This part carries the control terminals and fixed sliding contacts of a draw-out circuit breaker, across the top of its cradle.

Millimetres: x from centre, y rearward from the front, z up from the shelf.
- Side plates: inner faces at x ±201, M5 screws at y 142 and 182, z 364.
- The terminals carry 230 V. The side plates are zinc-plated and earthed, and must earth the rail.
- 32 clip-on blocks sit against a face at y 117. Their 6 mm wide clips grip edges at z 403 and 433, up to 2.1 thick. Centres: -193.5 to -173.5, -91 to -51, -20.5 to 19.5 and 53.5 to 193.5, every 10; -154.5 to -121.5, every 11 and 2.5 lower.
- Eight contact holders at x -141, -124, -107, -90, -73, -3.5, 13.5 and 149: 2.9 mm screws at z 365, and a ledge that bears up against an edge at z 360.5.
- 24 wipers push the holders up with 2 N each, at y 100 with the breaker connected and at y 68 in its test position. The holders lie against the face at y 117 up to z 368.5.
- A hood's wall stands behind, at about y 129.7; beyond x ±196 it is open below z 394.
- 20,000 yearly.

Thirty-two blocks and eight holders need exact places on one face, and a stamping die repeats them all at once. The rail is 2 mm DC01, which fits the blocks' 2.1 mm clips and bends easily, plated with 8 µm of zinc.

Paint would be a mistake. At some 0.06 mm a face it would make the sheet 2.12 mm thick, too much for the clips, and close the 5.1 mm holes to 4.98 mm, which leaves M5 screws no room. It would also insulate the rail from the earthed side plates. The zinc goes on sheet no thicker than 2.08 mm, which keeps the whole at 2.096 mm, just under 2.1 mm, and the holes at 5.08 mm. The M5 screws clamp the rail's zinc to that of the side plates, which earths it.

Each block has a notch 6.4 mm wide at both edges. The 6 mm clips drop in with 0.2 mm to each side, so the blocks can't creep along the rail, and the lowered group needs only lowered notches.

Three lobes hang down to z 360.5 for the holders. The holders' ledges bear on the lobes' lower edges, so the wipers' lift of 24 × 2 = 48 N goes into the sheet. The small screws only keep the holders from tipping. That is worst in the test position, where three wipers press 49 mm ahead of the rail: 6 N × 49 mm / 3.5 mm = 84 N of pull on each screw, or about 4 MPa in the plastic round its thread, which holds.

The ends are bent rearward. Near the terminals they stop at y 127, 2.7 mm ahead of the hood. The legs to the M5 screws run lower, at z 358 to 392, where the hood is open.

A flat rail would be too limp for wiring. Between the notches it would be a strip of 30 × 2 mm, 400 mm long. Each end hangs on a neck only 7 mm wide, which lets it turn. A screwdriver pushed into a middle terminal with 50 N would bend that strip rearward by 4 mm if its ends were held fast, and by 16 mm if they turned freely. Here it would be some 10 mm, and could bend the rail for good. So a bead 4 mm deep and 16 mm wide is pressed rearward at z 410 to 426 from x -185 to 185, before the notches are pierced. It makes the strip nearly eleven times as stiff, so that the same push bends it by less than 2 mm even if the ends turn freely, and stays 6.7 mm ahead of the hood. The push then loads the strip to 50 N × 400 mm / 4 / 63 mm³ = 79 MPa, and DC01 may yield from 140 MPa on. Above and below the bead, the blocks keep at least 5 mm of flat sheet to sit against.

CAD program (CadQuery, mm):

```python
"""Terminal rail."""

import cadquery as cq

SIDES = (-1, 1)

SIDE_IN = 201
BRACKET_T, BRACKET_SCREWS, BRACKET_HOLE, BRACKET_END = 2, ((142, 364), (182, 364)), 5.1, 189  # sheet of at most 2.08, with 0.008 of zinc a face: the blocks' clips take 2.1
BLOCK_Z = 396.5
BLOCK_W = 10
BLOCK_RAIL_Y, BLOCK_RAIL_Z = 117, (6.5, 36.5)  # the rail's edges, above the foot of a block
BLOCK_GROUPS = ((-198.5, 3, 10, 0), (-159.5, 4, 11, -2.5), (-96, 5, 10, 0), (-25.5, 5, 10, 0), (48.5, 15, 10, 0))  # left end, count, pitch, drop
MODULES = {  # three sliding contacts for each accessory: their x, and the terminal block that they are wired to
    "SDE": (-141, 5), "OF1": (-124, 7), "OF2": (-107, 8), "OF3": (-90, 9), "OF4": (-73, 10), "MX": (-3.5, 15), "XF": (13.5, 16), "MCH": (149, 28),
}
DECKS_X = [x for x, _ in MODULES.values()]
HOLDER_Z = 360.5
HOLDER_SCREW_Z = 365
BEAD_Z, BEAD_L, BEAD_W, BEAD_DEEP = 418, 370, 16, 4

BLOCKS_AT = [(x + BLOCK_W / 2 + k * pitch, BLOCK_Z + drop) for x, count, pitch, drop in BLOCK_GROUPS for k in range(count)]

low, top, end = BLOCK_Z + BLOCK_RAIL_Z[0] - 4, BLOCK_Z + BLOCK_RAIL_Z[1] + 1.5, SIDE_IN - BRACKET_T / 2

# the rail, a channel with its ends bent back
inside = (
    cq.Workplane("XY", origin=(0, BLOCK_RAIL_Y + BRACKET_T, low))
    .box(2 * (SIDE_IN - BRACKET_T), 10 - BRACKET_T, top - low, centered=(True, False, False))
    .edges("|Z and <Y").fillet(1)
)
rail = (
    cq.Workplane("XY", origin=(0, BLOCK_RAIL_Y, low))
    .box(2 * SIDE_IN, 10, top - low, centered=(True, False, False))
    .edges("|Z and <Y").fillet(1 + BRACKET_T)
    .cut(inside)
)

for s in SIDES:
    leg = (
        cq.Workplane("YZ", origin=(s * end, 0, 0))
        .polyline([(120, 358), (BRACKET_END, 358), (BRACKET_END, 392), (127, 392), (127, low), (120, low)]).close()
        .pushPoints(BRACKET_SCREWS).circle(BRACKET_HOLE / 2)
        .extrude(BRACKET_T / 2, both=True)
        .edges("|X and (<Z or >Y)").fillet(2)
        .edges(cq.selectors.NearestToPointSelector((s * end, 127, 392))).fillet(1)
    )
    rail = rail.union(leg)

for x in DECKS_X:  # carry the strip holders
    lobe = (
        cq.Workplane("XY", origin=(x, BLOCK_RAIL_Y, HOLDER_Z))
        .box(24, BRACKET_T, low + 3 - HOLDER_Z, centered=(True, False, False))
        .edges("|Y").fillet(2)
    )
    rail = rail.union(lobe)

# a bead, pressed rearward, stiffens the rail; its hollow is narrower, so that the flanks are as thick as the sheet
bead, hollow = (
    cq.Workplane("XZ", origin=(0, y, BEAD_Z))
    .slot2D(BEAD_L - BEAD_W + wide, wide)
    .extrude(-BRACKET_T - BEAD_DEEP)
    .edges(">Y").chamfer(BEAD_DEEP)
    for y, wide in ((BLOCK_RAIL_Y, BEAD_W), (BLOCK_RAIL_Y - BRACKET_T, BEAD_W - 0.8 * BRACKET_T))
)
rail = rail.union(bead).cut(hollow)

web = cq.Workplane("XZ", origin=(0, BLOCK_RAIL_Y, 0))
screws = web.pushPoints([(x, HOLDER_SCREW_Z) for x in DECKS_X]).circle(3.2 / 2).extrude(-BRACKET_T)
notches = (
    web.pushPoints([(x, z + edge + s * 2.25) for x, z in BLOCKS_AT for s, edge in zip(SIDES, BLOCK_RAIL_Z)])
    .rect(6.4, 4.5)
    .extrude(-BRACKET_T)
)

result = rail.cut(screws).cut(notches)
```
